- Job: the inner wall of a side housing on a delivery robot, facing the tote. It also carries a depth camera and the housing's front cap.
- Datum: the floor under the drive axle's middle; x aft, y out to the left, z up, mm.
- Deck below: top at z 227.
- Housing shell: inside faces at y 277 and z 351; the roof falls from x -75 forward, to z 340 at x -126, and from x 120 aft, to z 342 at x 169; the side closes in from x -50 aft, to y 254 at x 169; a rounding of 14 mm joins roof and side. Its open inner edge lies at y 230 and swings out from x 116 to y 251 at x 169; its lower edge rises from z 220 at x 132 to z 266 at x 169. A ledge hangs down to z 348 between x -124 and 12, and to z 338 at its front end.
- Bracket: face at y 233, with M4 screws through this part at x -58 and 88, z 247 and 322.
- Camera: back face at x -134, M3 threads 3.5 mm deep at y 247.5, z 244.5 and 289.5; its plug leaves aft at z 317.
- Cap: its front has the camera's window and its inside face at x -165; two 2.9 mm screws from behind at y 270, z 236 and 270, into bosses that end at x -126.
- 100 a year.

Wall and camera mount in one printed piece keep the camera's aim free of extra joints. PA12 powder needs no mould and prints the outward sweep at the tail as easily as the flat part.

The wall is 3 mm thick, which just fills the space between the shell's edge and the bracket, and four 4.5 mm holes let the M4 screws clamp it there. A 5 mm bulkhead crosses the housing at x -126. Two 12 mm pads on it reach 8 mm forward to the camera's back. M3 x 16 screws pass 13 mm of plastic and enter the camera by 3 mm, short of the thread's end.

A 16 mm hole passes the camera's plug. The outline stays 0.5 mm inside the shell and is cut away under the ledge and, at the tail, above the shell's rising lower edge.

The model, in CadQuery:

```python
"""Left pod liner. It is drawn at positive y and mirrored at the end: in the result y runs to the right, so the part lies at negative y."""

import math
import cadquery as cq

DECK_Z0 = 222
DECK_T = 5
DECK_Z1 = DECK_Z0 + DECK_T
POD_IN, POD_OUT, POD_Z0, POD_Z1, POD_WALL = 230, 280, 220, 354, 3
POD_NOSE_X, POD_TAIL_X, POD_NOSE_R, POD_SHOULDER_R = -168, 169, 35, 17
POD_FLANK_X, POD_FLANK_R = -50, 1050
POD_BROW_X, POD_BROW_R, POD_RUMP_X, POD_RUMP_R = -75, 130, 120, 140
POD_SWEEP = ((116, POD_IN), (POD_TAIL_X, 251))
POD_GAP = 0.5
HATCH_X = (-120, 8)
POD_SCREWS = ((-58, 247), (88, 247), (-58, 322), (88, 322))
NOSE_SCREWS = ((270, 236), (270, 270))  # y and z
BULKHEAD_T = 5
CAMERA_X = -134
CAMERA_Y = 247.5
CAMERA_Z = 267
CAMERA_PITCH = 45
CAMERA_PLUG = 50
BULKHEAD_X = -126


def polar(centre, radius, angle):
    return centre[0] + radius * math.cos(math.radians(angle)), centre[1] + radius * math.sin(math.radians(angle))


def pod_crown(inset=0):
    """All that lies under the pod's top line."""
    top, low = POD_Z1 - inset, POD_Z0 - 20
    brow_centre, brow_r = (POD_BROW_X, POD_Z1 - POD_BROW_R), POD_BROW_R - inset
    rump_centre, rump_r = (POD_RUMP_X, POD_Z1 - POD_RUMP_R), POD_RUMP_R - inset
    brow, rump = polar(brow_centre, brow_r, 150), polar(rump_centre, rump_r, 55)
    return (
        cq.Workplane("XZ")
        .moveTo(*brow)
        .threePointArc(polar(brow_centre, brow_r, 120), (POD_BROW_X, top))
        .lineTo(POD_RUMP_X, top)
        .threePointArc(polar(rump_centre, rump_r, 72.5), rump)
        .lineTo(rump[0], low)
        .lineTo(brow[0], low)
        .close()
        .extrude(-(POD_OUT + 20))
    )


def pod_body(inset=0):
    """The pod's skin, or the room so far inside it; it runs on past the inner face, the tail and the lower edge."""
    out, nose, back, tail = POD_OUT - inset, POD_NOSE_X + inset, POD_IN - 10 - inset, POD_TAIL_X + 12 + inset
    heel = (tail, POD_OUT - POD_FLANK_R + math.sqrt((POD_FLANK_R - inset) ** 2 - (tail - POD_FLANK_X) ** 2))
    nose_r = POD_NOSE_R - inset
    body = (
        cq.Workplane("XY", origin=(0, 0, POD_Z0 - 5 - inset))
        .moveTo(nose, back)
        .lineTo(nose, out - nose_r)
        .tangentArcPoint((nose + nose_r, out), relative=False)
        .lineTo(POD_FLANK_X, out)
        .tangentArcPoint(heel, relative=False)
        .lineTo(tail, back)
        .close()
        .extrude(200)
        .intersect(pod_crown(inset))
    )

    def on_shoulder(edge):
        box, centre = edge.BoundingBox(), edge.Center()
        return box.zmin > POD_Z0 + 50 and centre.x < tail - 1 and (box.ymin > back + 1 or centre.x < nose + 1)

    return body.edges().filter(on_shoulder).fillet(POD_SHOULDER_R - inset)


def pod_liner():
    (x0, y0), (x2, y2) = POD_SWEEP
    fore, aft = HATCH_X
    height = POD_Z1 - DECK_Z1

    # radius of the sweep's outer side, which leaves the straight wall at a tangent
    run, rise = x2 - 8 - x0, y2 + 7 - y0 - POD_WALL
    bend = (run**2 + rise**2) / (2 * rise)
    liner = (
        cq.Workplane("XY", origin=(0, 0, DECK_Z1))
        .moveTo(POD_NOSE_X, y0)
        .lineTo(x0, y0)
        .tangentArcPoint((x2 - 5, y2 + 6), relative=False)
        .lineTo(x2 - 8, y2 + 7)
        .threePointArc(polar((x0, y0 + POD_WALL + bend), bend, -60), (x0, y0 + POD_WALL))
        .lineTo(POD_NOSE_X, y0 + POD_WALL)
        .close()
        .extrude(height)
    )
    # bulkhead that carries the camera
    bulkhead = cq.Workplane("XY", origin=(BULKHEAD_X, y0, DECK_Z1)).box(BULKHEAD_T, POD_OUT - y0, height, centered=False)
    liner = liner.union(bulkhead).intersect(pod_body(POD_WALL + POD_GAP))

    ledge = (
        cq.Workplane("XY", origin=(fore - 5, 0, POD_Z1 - 35))
        .box(aft - fore + 10, POD_OUT + 20, 40, centered=False)
        .cut(pod_crown(2 * POD_WALL + POD_GAP))
    )
    heel = (
        cq.Workplane("XZ")
        .polyline([(128, DECK_Z0), (128, 238), (141, 258), (POD_TAIL_X, 266), (POD_TAIL_X, DECK_Z0)])
        .close()
        .extrude(-(POD_OUT + 20))
    )
    screws = cq.Workplane("XZ", origin=(0, y0, 0)).pushPoints(POD_SCREWS).circle(4.5 / 2).extrude(-POD_WALL)
    liner = liner.cut(ledge).cut(heel).cut(screws)

    # pads that bring the camera up to its window
    camera_screws = [(CAMERA_Y, CAMERA_Z + s * CAMERA_PITCH / 2) for s in (1, -1)]
    depth = BULKHEAD_X + BULKHEAD_T - CAMERA_X
    window = cq.Workplane("YZ", origin=(CAMERA_X, 0, 0))
    pads = window.pushPoints(camera_screws).circle(6).extrude(depth)
    pilots = window.pushPoints([*camera_screws, *NOSE_SCREWS]).circle(3.4 / 2).extrude(depth)
    plug = (
        cq.Workplane("YZ", origin=(BULKHEAD_X, CAMERA_Y, CAMERA_Z + CAMERA_PLUG))
        .circle(16 / 2)
        .extrude(BULKHEAD_T)
    )
    return liner.union(pads).cut(pilots).cut(plug)


result = pod_liner().mirror("XZ")
```
